At the tail of a dulcimer's sound box the two cherry side walls converge, and something must join them, the plates and the string anchor. The walls' inner faces run toward points 10.7 mm either side of the centreline at the end of the box, but stop 1.3 mm short of that end, as the walls are cut off square. They open out at 31° each going inward; back and top are 42 mm apart. A round anchor pin with a 9.4 mm shank enters from the end, 21 mm above the back's inner face, and reaches 19 mm into the box. Outside, it carries 240 N of upward string pull about 19 mm from the end of the box. The piece goes in after the walls are standing in their glue. 60 a year.

The walls already form a wedge, so the block is one too: it is lowered where the box is wider and slid toward the end until it bears on both walls, which are then clamped to its cheeks.

It is cherry, like the rest of the box, sawn oversize and routed to shape, with both sloping cheeks cut in one set-up with the narrow face so that their angle matches the walls. At 25 mm long it takes the pin's 19 mm with 6 mm to spare, and each cheek is 29 mm long and gives 28 x 42 mm of glue face, as the wall stops just short of its end. It is 51 mm wide inside and 21 mm at the end, and 42 mm high to touch both plates.

The pin's bore is 9.5 mm, 0.1 mm over the shank for glue, and goes right through.

The model, in FreeCAD:

```python
"""Tail block. x = 0 is its wide inner face, 25 mm in from the end of the box, and z = 0 the back's inner face; HEAD_X and TAIL_X, the ends of the box, count from the front of the nut."""

from math import cos, radians, sin, tan

import FreeCAD as App
import Part
from FreeCAD import Vector

HEAD_X, TAIL_X, BOX_H = -9, 726, 48
PLATE_T = 3
OVERHANG = 2
SIDE_T = 2.5
INSIDE_H = BOX_H - 2 * PLATE_T
HEADINGS = (16.5, -10, 13, -31)  # of the outline's four straights, from head to tail
STRAIGHTS = (172, 70, 96)
BOUT_RADII = (210, 280, 160)  # upper bout, waist, lower bout
TAIL_BLOCK_L = 25
HEAD_W = 34
PIN_Z = BOX_H / 2
PIN_BORE_D = 9.5


def tail_straight():
    """The point where the last straight of the body's outline begins, after three straights and three arcs."""
    x, y = HEAD_X, HEAD_W / 2
    for i, (length, radius) in enumerate(zip(STRAIGHTS, BOUT_RADII)):
        start, end = radians(HEADINGS[i]), radians(HEADINGS[i + 1])
        r = radius if end > start else -radius
        x += length * cos(start) + r * (sin(end) - sin(start))
        y += length * sin(start) + r * (cos(start) - cos(end))
    return x, y


def inside(x):
    """Half the width between the sides at x, along the last straight."""
    x0, y0 = tail_straight()
    last = radians(HEADINGS[-1])
    return y0 + (x - x0) * tan(last) - (OVERHANG + SIDE_T) / cos(last)


def block_plan(start, length):
    """The corners of the wedge that lies between the sides from x = start on."""
    near, far = inside(start), inside(start + length)
    return [Vector(0, -near), Vector(length, -far), Vector(length, far), Vector(0, near)]


TAIL_BLOCK = block_plan(TAIL_X - TAIL_BLOCK_L, TAIL_BLOCK_L)

pin_bore = Part.makeCylinder(
    PIN_BORE_D / 2, TAIL_BLOCK_L, Vector(0, 0, PIN_Z - PLATE_T), Vector(1, 0, 0)
)

outline = Part.makePolygon(TAIL_BLOCK + TAIL_BLOCK[:1])
block = Part.Face(outline).extrude(Vector(0, 0, INSIDE_H)).cut(pin_bore)

result = block
Part.show(result)
```
